Design the lower guide for the shaft of a mixing probe, running in the sample itself at 22,000 rpm. The journal is 4.88 mm across. The holder above the mixing chamber has in its top face a slot 6.35 mm wide and 1.5 mm deep that can stop rotation, and a 7.0 mm bore that runs down through the slot and 6.5 mm beyond it. The slot is open at both ends, and a tube screws on round it, with an M10 × 1 thread on the smaller probe. A shoulder on the shaft turns 0.6 mm above that top face, and the rotor's hub turns 0.9 mm below the bore's lower end; neither should rub on the metal, and thrust is taken elsewhere. The sample is the only lubricant and has to reach the journal, then drain out again. No grease is allowed, and the probe is autoclaved at 121 °C. Each mixer has two such probes, so 6,000 guides a year.

At the journal the surface runs at π × 0.00488 × 367 = 5.6 m/s with nothing but sample to lubricate it. PTFE is slippery, inert and at ease at 121 °C. It is turned from rod.

The body is 7.04 mm for a light press into the 7.0 mm bore. That squeeze closes the 5.1 mm bore to about 5.06 mm, which leaves 0.18 mm over the journal. The wall is 0.97 mm, so it can be turned without collapsing.

The autoclave can take half of that clearance away: by 121 °C PTFE grows about 1.2%, but the steel holds its outside, so the bore closes to 5.03 mm, and if the hot PTFE creeps to that shape it cools to 5.03 / 1.012 = 4.97 mm, still 0.09 mm over the journal. A 5 mm bore would cool to 4.87 mm, less than the journal.

A press alone may let soft PTFE creep round, so an 8.4 mm flange has flats 6.25 mm apart that lie in the holder's slot. It is 1.5 mm thick and ends flush.

The flange is needed all the more after the autoclave, which can end the press: held to 7.01 mm while hot, the body may cool to 7.01 / 1.012 = 6.93 mm, loose in the 7.0 mm bore. In the closed probe it can then lift only 0.6 mm, to the shaft's shoulder, with its flats still 0.9 mm deep in the slot. With the holder unscrewed it can drop out, so the cleaning instructions must say to check that it is in place before the probe is closed.

The body is 6.8 mm long and stands 0.3 mm out below, so the hub would meet plastic before metal. That leaves 0.6 mm free at either end. Two flutes, 0.4 mm deep, run the full length to carry liquid to the journal and let it drain.

The part in CadQuery (millimetres):

```python
"""Probe bush. Its holder is called the stator here.

z = 0 is the floor of the holder's slot; the holder's top face is at z = 1.5.
"""

import cadquery as cq

STATOR_STUD = 6.5
STATOR_L = 13.5
CHAMBER_L = 12
BUSH_D = 7.04
BUSH_BORE = 5.1  # the autoclave can shrink it to 4.97; the journal is 4.88
BUSH_FLANGE = 8.4
BUSH_FLANGE_T = 1.5
BUSH_PROUD = 0.3
BUSH_FLATS = 6.25
FLUTE_W, FLUTE_DEPTH = 1.6, 0.4  # two flutes wet the journal and drain the tube
BUSH_Z = STATOR_STUD - BUSH_FLANGE_T
BUSH_L = BUSH_Z + STATOR_L - CHAMBER_L + BUSH_PROUD

flange = (
    cq.Workplane("XY")
    .circle(BUSH_FLANGE / 2)
    .extrude(BUSH_FLANGE_T)
    .intersect(
        cq.Workplane("XY").rect(2 * BUSH_FLANGE, BUSH_FLATS).extrude(BUSH_FLANGE_T)
    )
)
journal = (
    cq.Workplane("XY")
    .circle(BUSH_D / 2)
    .extrude(-BUSH_L)
    .faces("<Z")
    .edges()
    .chamfer(BUSH_PROUD)
)

flute_x = (BUSH_BORE - FLUTE_W) / 2 + FLUTE_DEPTH
bush = (
    flange.union(journal)
    .faces(">Z")
    .workplane(origin=(0, 0, 0))
    .hole(BUSH_BORE)
    .pushPoints([(flute_x, 0), (-flute_x, 0)])
    .hole(FLUTE_W)
)

result = bush
```
